- Non-turning body of an optical encoder: it holds two bearings, a lamp and the sensor board in line.
- Datum: the face of the spring plate that carries it, on the shaft axis; depths run away from the motor.
- Spring plate: two M2.5 screws at x = ±17. Its arms must be free to bend elsewhere.
- Bearings: 12 x 21 x 5, at depths 1.8 to 6.8 and 8.8 to 13.8. A press fit would bind their thin rings.
- Glass disc: 35 mm across, depth 15.8 to 16.8, turning.
- Board: seats at depth 18; M2.5 screws at radius 20.7, at 90°, 210° and 330°; 2 mm dowels at the same radius, at 240° and 300°.
- Lamp: can 4.7 mm across, flange 5.4 mm, 5.5 mm long, at radius 14.5 and 270°, shining through the disc; two wires run out to the board.
- About 90 °C; 6,000 a year.

Lamp, disc and sensor must stay aligned, so one casting carries all their seats. A380 die casting forms the posts and hub; only the seats and holes are machined.

A 3 mm plate, 48 mm across, joins a central hub to five posts. Two pads 0.8 mm high meet the spring plate, so its arms can bend without touching.

The bore is 21.03 mm, leaving 0.03 mm for glue, and ends in a 1 mm lip that stops the first bearing. The hub wall is 2.4 mm at its end and thins to about 1.2 mm beside the lamp's seat.

Posts end at depth 18. They clear the disc's edge by about 0.5 mm. Two are reamed for dowels, one on each side of the lamp, where the sensor's position matters most; three are tapped.

The lamp's flange seats at depth 9.3, so its lens ends 1 mm short of the disc. A notch lets its wires out.

The part in build123d (millimetres):

```python
"""Encoder base."""

from math import cos, radians, sin, tan
from build123d import *

COVER_H = 37.5
BARRIER_T = 3
GASKET_T = 1
Z_BARRIER = COVER_H + GASKET_T
Z_PLATE = Z_BARRIER + BARRIER_T
STOCK = 0.5  # on the machined faces of die castings
SMALL_BEARING = (12, 21, 5)
BOARD_T = 1.6
SLEEVE_L = 4
FLEXURE_T = 0.3
FLEXURE_HOLD = 17
BASE_D, BASE_PAD, BASE_T, BASE_LIP, BASE_HUB_D, SPACER_L = 48, 0.8, 3, 1, 25.8, 2
POST_R = 20.7
POST_D = 5.2
POST_ANGLE = 90
DOWEL_D = 2
DOWEL_IN = 4
DOWEL_SPREAD = 30
TRACK_R = 14.5
LAMP_D = 4.7
LAMP_FLANGE = 5.4
SHELF_T = 4.5
SENSOR_H = 0.9
READ_GAP = 0.3
DISC_T = 1
HUB_STEP = 0.5
HUB_FLANGE_T = 1.5
BOND_PLAY = 0.03  # the thin rings of its bearings are bonded under preload, since a press would bind them
Z_BASE = Z_PLATE - SLEEVE_L - FLEXURE_T
BASE_SEAT = -BASE_PAD - BASE_LIP
BASE_END = BASE_SEAT - 2 * SMALL_BEARING[2] - SPACER_L
Z_DISC = Z_BASE + BASE_END - HUB_STEP - HUB_FLANGE_T - DISC_T
Z_BOARD = Z_DISC - READ_GAP - SENSOR_H - BOARD_T
THREADS = {2.5: (0.45, 2.05, 2.7), 3: (0.5, 2.5, 3.4), 4: (0.7, 3.3, 4.5), 5: (0.8, 4.2, 5.5), 6: (1, 5, 6.6), 8: (1.25, 6.8, 9)}
POST_THREAD = 5.2
DOWN = (Align.CENTER, Align.CENTER, Align.MAX)


def polar(r, angle):
    return r * cos(radians(angle)), r * sin(radians(angle))


def ring_of(r, count, start=0):
    return [polar(r, start + 360 * k / count) for k in range(count)]


HOLD_SPOTS = ring_of(FLEXURE_HOLD, 2)
POST_SPOTS = ring_of(POST_R, 3, POST_ANGLE)
DOWEL_SPOTS = [polar(POST_R, side * DOWEL_SPREAD - 90) for side in (-1, 1)]


def shape(points, plane=Plane.XY):
    """A closed outline through (x, y) corners; a third number rounds that corner."""
    with BuildSketch(plane) as sketch:
        with BuildLine():
            Polyline(*[p[:2] for p in points], close=True)
        make_face()
        for x, y, *radius in points:
            if radius:
                fillet(sketch.vertices().sort_by_distance((x, y, 0))[0], radius[0])
    return sketch.sketch


def section(points):
    """An (r, z) outline, to be revolved about Z."""
    return shape(points, Plane.XZ)


def drafted(sketch, height, draft, floor_radius=0):
    """A boss or pocket that narrows away from its sketch, with its far edges rounded."""
    with BuildPart() as boss:
        extrude(sketch, amount=height, taper=draft)
        if floor_radius:
            fillet(boss.faces().sort_by(Axis.Z)[-1 if height > 0 else 0].edges(), floor_radius)
    return boss.part


def turned(points):
    with BuildPart() as solid:
        revolve(section(points), Axis.Z)
    return solid.part


def pin(d, z_from, z_to, draft):
    """A drafted round boss or cored hole, d across at z_to and wider toward z_from."""
    wide = d / 2 + abs(z_to - z_from) * tan(radians(draft))
    return turned([(0, z_from), (wide, z_from), (d / 2, z_to), (0, z_to)])


def drill_depth(d, thread):
    return round(thread + (3 if d > 3 else 2) * THREADS[d][0], 1)


def tapped(d, thread, through=False, point=140):
    """A tapped hole down from z = 0 with its mouth chamfered; a blind one ends in the drill's point."""
    core, depth = THREADS[d][1] / 2, drill_depth(d, thread)
    end = [(0, -thread)] if through else [(core, -thread), (core, -depth), (0, -depth - core / tan(radians(point / 2)))]
    with BuildPart() as hole:
        revolve(section([(0, 0), (d / 2 + 0.25, 0), (d / 2, -0.25), (d / 2, -thread), *end]), Axis.Z)
    return hole.part


SMALL_R, POST_END, SHELF_TOP = (SMALL_BEARING[1] + BOND_PLAY) / 2, Z_BOARD + BOARD_T - Z_BASE, BASE_END + SHELF_T
BASE_BORE = [(SMALL_R + 0.4, BASE_END), (SMALL_R, BASE_END + 0.4), (SMALL_R, BASE_SEAT, 0.25), (SMALL_R - 1.2, BASE_SEAT), (SMALL_R - 1.2, 0)]
HOLD_THREAD, LAMP_HOLE, LAMP_SEAT, DOWEL_DRILL = 5.5, LAMP_D + 0.05, LAMP_FLANGE + 0.2, DOWEL_D - 0.2


def lamp_notch():
    """The way down to the lamp's shelf, and out for its wires."""
    with BuildSketch(Plane.XY.offset(-BASE_PAD)) as notch:
        with Locations((0, -BASE_HUB_D / 2 + 0.8)):
            RectangleRounded(10.4, 16, 1.5, align=(Align.CENTER, Align.MAX))
    return drafted(notch.sketch, SHELF_TOP + STOCK + BASE_PAD, 3)


def base_casting():
    """z = 0 on the pads that the spring plate is screwed to; z rises toward the motor, so depths are negative."""
    under, end = -BASE_PAD - BASE_T, BASE_END - STOCK
    with BuildPart() as casting:
        add(pin(BASE_D - 0.3, -BASE_PAD, under, 3))
        add(pin(BASE_HUB_D, under, end, 1.6))
        with BuildSketch(Plane.XY.offset(SHELF_TOP + STOCK), mode=Mode.PRIVATE) as shelf:
            with Locations((0, -TRACK_R + 3)):
                SlotCenterToCenter(6, 8.4, rotation=90)
        add(drafted(shelf.sketch, end - SHELF_TOP - STOCK, 2.5))
        add(lamp_notch(), mode=Mode.SUBTRACT)
        with Locations(*POST_SPOTS, *DOWEL_SPOTS):
            add(pin(POST_D, under, POST_END - STOCK, 1.3))
        with Locations(*HOLD_SPOTS):
            add(pin(6, -BASE_PAD, 0, 10))
            add(pin(6, under, -HOLD_THREAD, 5))
        revolve(section([(0, end), (SMALL_R - 0.25, end), (SMALL_R - 0.85, BASE_SEAT - STOCK), (SMALL_R - 1.6, BASE_SEAT - STOCK), (SMALL_R - 1.8, 0), (0, 0)]), Axis.Z, mode=Mode.SUBTRACT)
    return casting.part


with BuildPart() as base:
    add(base_casting())
    split(bisect_by=Plane.XY.offset(POST_END), keep=Keep.TOP)
    with Locations((0, 0, BASE_END)):
        Cylinder(POST_R - POST_D / 2 - 0.6, 2, align=DOWN, mode=Mode.SUBTRACT)
    revolve(section([(0, BASE_END), *BASE_BORE, (0, 0)]), Axis.Z, mode=Mode.SUBTRACT)
    with Locations((0, -TRACK_R)):
        CounterBoreHole(LAMP_HOLE / 2, LAMP_SEAT / 2, -SHELF_TOP)
    with Locations(*[(x, y, POST_END) for x, y in DOWEL_SPOTS]):
        r, drilled = DOWEL_D / 2, DOWEL_DRILL / 2
        add(turned([(0, 0), (r + 0.3, 0), (r, 0.3), (r, DOWEL_IN), (drilled, DOWEL_IN), (drilled, DOWEL_IN + 1), (0, DOWEL_IN + 1 + drilled / tan(radians(70)))]), mode=Mode.SUBTRACT)
    with Locations(*[Pos(x, y, POST_END) * Rot(180, 0, 0) for x, y in POST_SPOTS]):
        add(tapped(2.5, POST_THREAD), mode=Mode.SUBTRACT)
    with Locations(*HOLD_SPOTS):
        add(tapped(2.5, HOLD_THREAD, through=True), mode=Mode.SUBTRACT)

result = base.part
```
